A tilting camera in the nose of a 170 g indoor quadcopter needs a cover that takes knocks, including a 1 m drop on the nose, and comes off with one screw. Measured from the camera's tilt axis, the camera reaches 7.4 mm up when tilted; its two pivot screws have heads 3.8 mm across that stand from 9.8 to 11.8 mm either side of the middle; the nose walls are 21.4 mm wide over their outsides at 4.5 mm below the axis, where they rise from wider flanks, narrow upward by 1° a side and end 4 mm above the axis; and the deck's top lies 6.2 mm above the axis, with a hole for a 2 mm screw 14.8 mm aft. Rotor ducts of 26.5 mm radius, centred 13 mm aft and 34 mm to each side, need their air, the view ahead must stay open, and 5,000 are needed a year.

The cover has to be tough and thin, so it is injection moulded in polycarbonate with 1.4 mm walls, thinned to about 1.2 mm round the eyes. Two cheeks straddle the nose with about 0.2 mm of play a side.

Each cheek has a 4.3 mm eye, open to the rear, that slides backward on to a pivot screw's head. The heads then hold the front down, and a tab 7 mm wide at the back takes the single countersunk screw.

The front is open below a visor whose edge is 9 mm above the axis. The roof falls 11° toward the back and still clears the camera by more than 1 mm. Behind the eyes the lower cheeks are cut away in an arch, as they would hang in the ducts' air. Short ribs stiffen the corners between cheeks and roof, outside the camera's width. Both ends lean by 3.1°, so that the mould's halves can shut across the openings. The eyes lie across the mould's opening, so it needs a slide at each side.

Polycarbonate, tough as it is, cracks from a sharp corner when struck. The roots of the ribs and the corners beside the tab therefore have a radius of 0.5 mm, and the folds inside the roof 1 mm. The visor's back is only 0.6 mm high and the rear wall's inside 0.5 mm, too low for a plain fillet, so each runs into the roof in a hollow of 1.5 mm radius. There is no room for a radius under the ribs, which rest on the nose's walls 0.2 mm from the cheeks, nor above the tab, where the wall rises only 0.3 mm. These corners stay sharp, as do the blunt ones where the undersides of visor and rear wall meet the roof's bevels, and the one above and behind each eye, where the cheek is cut away. They are the first places to look for cracks after a drop.

The part in CadQuery (millimetres):

```python
"""Hood."""

import math
import cadquery as cq

DRAFT = 1
LEAN = math.tan(math.radians(DRAFT))
DECK_Z = 30
SILL_Z = 21.5
NOSE_BOSS = (-29.2, 0)
DECK_T = 2.2
DECK_TOP = DECK_Z + DECK_T
CLEAR_D = 2.2
SINK_D = 4
HOOD_FRONT, HOOD_REAR, HOOD_HALF, HOOD_WALL = -49.9, -31.8, 12.3, 1.4
HOOD_END_LEAN = 3.1  # both ends lean, so that the mould shuts across their openings
HOOD_BROW, HOOD_VISOR, HOOD_SLOPE, HOOD_BEVEL = 37.3, 35, 11, 3
HOOD_ARCH = (-42.3, 24, 5.9)  # x, z, radius
HOOD_WEB, HOOD_EYE = (-40.4, 12), 4.3  # rear edge and outer face of the web in each arch; its eye is open to the rear and slides on to the camera screw's head
HOOD_RIBS, HOOD_VENT = (-43, -37), (-39.8, 3.6, 6)
HOOD_TAB, HOOD_TAB_W, HOOD_TAB_T = -26.2, 7, 1.3
HOOD_ROOT_R, HOOD_FOLD_R, HOOD_HOLLOW_R = 0.5, 1, 1.5  # inside corners: at ribs and tab, along the roof's bevels, and from the roof to visor and rear wall
CAMERA_AT = (-44, 26)


def tapered(plan, x, y, z0, z1, taper=DRAFT):
    """A sketch drawn from z0 to z1, narrowing on the way."""
    plane = cq.Plane(origin=(x, y, z0), xDir=(1, 0, 0), normal=(0, 0, 1 if z1 > z0 else -1))
    return cq.Workplane(plane).placeSketch(plan).extrude(abs(z1 - z0), taper=taper)


def side_plane(half):
    """The XZ plane at y = half, from which profiles are drawn towards -y."""
    return cq.Workplane("XZ", origin=(0, half, 0))


def across(points, half=70):
    """A side profile of (x, z) drawn across the whole width."""
    return side_plane(half).polyline(points).close().extrude(2 * half)


def rounded_plan(length, width, radius):
    return cq.Sketch().rect(length, width).vertices().fillet(radius)


def hood_roof(x, drop=0):
    return HOOD_BROW - (x - HOOD_FRONT) * math.tan(math.radians(HOOD_SLOPE)) - drop


def hood_body(inset):
    """A bevelled roof on two cheeks; with an inset, the room under it, which runs out at both ends."""
    sections = []
    for x in (HOOD_FRONT - 1 - inset, HOOD_REAR + 1 + inset):
        top, half, low = hood_roof(x, inset), HOOD_HALF - inset, SILL_Z - inset
        eave = hood_roof(x, HOOD_BEVEL + inset * 0.41)
        side = [(half, low), (half - (eave - low) * LEAN, eave), (half - HOOD_BEVEL + inset * 0.59, top)]
        points = [(x, y, z) for y, z in side] + [(x, -y, z) for y, z in side[::-1]]
        sections.append(cq.Wire.makePolygon([cq.Vector(*p) for p in points], close=True))
    return cq.Workplane(obj=cq.Solid.makeLoft(sections, True))


def hood_ends():
    """What lies between the hood's two leaning ends."""
    lean = math.tan(math.radians(HOOD_END_LEAN))
    front, rear = (lambda z: (HOOD_FRONT + (z - DECK_Z - 1) * lean, z)), (lambda z: (HOOD_REAR - (z - DECK_Z - 1) * lean, z))
    low, high = SILL_Z - 3, HOOD_BROW + 1
    return across([front(low), rear(low), rear(high), front(high)])


def hood_arch():
    """The arch in both cheeks, in front of the duct wall."""
    x, z, r = HOOD_ARCH

    def bow(angle):
        return (x + r * math.cos(math.radians(angle)), z + r * math.sin(math.radians(angle)))

    half = HOOD_HALF + 20
    return (
        side_plane(half)
        .moveTo(*bow(85))
        .threePointArc(bow(131.5), bow(178))
        .lineTo(x - r - 0.15, SILL_Z - 2)
        .lineTo(HOOD_REAR + 3, SILL_Z - 2)
        .lineTo(HOOD_REAR + 3, z + r - 1.2)
        .close()
        .extrude(2 * half)
    )


def hood_eyes():
    x, half = HOOD_WEB[0] - 1.5, HOOD_HALF + 1
    return (
        side_plane(half)
        .center(x, CAMERA_AT[1])
        .slot2D(2 * (x - CAMERA_AT[0]) + HOOD_EYE, HOOD_EYE)
        .extrude(2 * half)
    )


def hood_hollow(x, z):
    """The round that leads from the roof to the visor or the rear wall, which are too low for a plain fillet."""
    return side_plane(71).center(x, z).circle(HOOD_HOLLOW_R).extrude(142)


def hood_room():
    """The hollow under the roof, less the visor, the ribs and the rear wall."""
    room = (
        hood_body(HOOD_WALL)
        .edges()
        .filter(lambda e: abs(e.tangentAt(0.5).x) > 0.9 and e.positionAt(0.5).z > DECK_Z)
        .fillet(HOOD_FOLD_R)
    )
    visor = across([(HOOD_FRONT - 3, HOOD_VISOR), (HOOD_FRONT + 2.9, HOOD_VISOR), (HOOD_FRONT + 2.9, HOOD_BROW), (HOOD_FRONT - 3, HOOD_BROW)])
    room = room.cut(visor.cut(hood_hollow(HOOD_FRONT + 2.63, HOOD_VISOR - 1.09)))
    for x in HOOD_RIBS:
        for s in (1, -1):
            room = room.cut(tapered(rounded_plan(1.3, 6.8, 0.3), x, s * 11, HOOD_BROW, DECK_Z))
            # From the rib's tip the fillet runs on down both its sides, but not under it, where it rests on the nose's wall
            tip = cq.selectors.NearestToPointSelector((x, s * 7.6, hood_roof(x, HOOD_WALL)))
            room = room.edges(tip).fillet(HOOD_ROOT_R)
    wall = across([(HOOD_REAR - 2.4, DECK_TOP), (HOOD_REAR + 3, DECK_TOP), (HOOD_REAR + 3, HOOD_BROW), (HOOD_REAR - 2.4, HOOD_BROW)])
    return room.cut(wall.cut(hood_hollow(HOOD_REAR - 2.69, DECK_TOP - 0.77)))


def make_hood():
    """The cover over the camera. The nose points to -x; the camera's tilt axis runs along Y at x = -44, z = 26."""
    hood = hood_body(0).intersect(hood_ends()).cut(hood_room())

    web = across([(HOOD_FRONT - 1, SILL_Z - 3), (HOOD_WEB[0] - 0.2, SILL_Z - 3), (HOOD_WEB[0], DECK_TOP), (HOOD_FRONT - 1, DECK_TOP)], HOOD_WEB[1])
    hood = hood.cut(hood_arch().cut(web)).cut(hood_eyes())

    tab_root = HOOD_REAR - 1
    tab = rounded_plan(HOOD_TAB - tab_root, HOOD_TAB_W, 0.6)
    hood = hood.union(tapered(tab, (tab_root + HOOD_TAB) / 2, 0, DECK_TOP, DECK_TOP + HOOD_TAB_T))
    left, right = (
        cq.selectors.NearestToPointSelector((HOOD_REAR - 0.1, s * HOOD_TAB_W / 2, DECK_TOP + HOOD_TAB_T / 2))
        for s in (1, -1)
    )
    hood = hood.edges(left + right).fillet(HOOD_ROOT_R)
    hood = (
        hood.copyWorkplane(cq.Workplane("XY", origin=(0, 0, DECK_TOP + HOOD_TAB_T)))
        .pushPoints([NOSE_BOSS])
        .cskHole(CLEAR_D, SINK_D, 90, depth=HOOD_TAB_T)
    )
    return hood.cut(hood_vent())


def hood_vent():
    x, length, width = HOOD_VENT
    return tapered(rounded_plan(length, width, 1), x, 0, HOOD_BROW, hood_roof(x, 2.2))


result = make_hood()
```
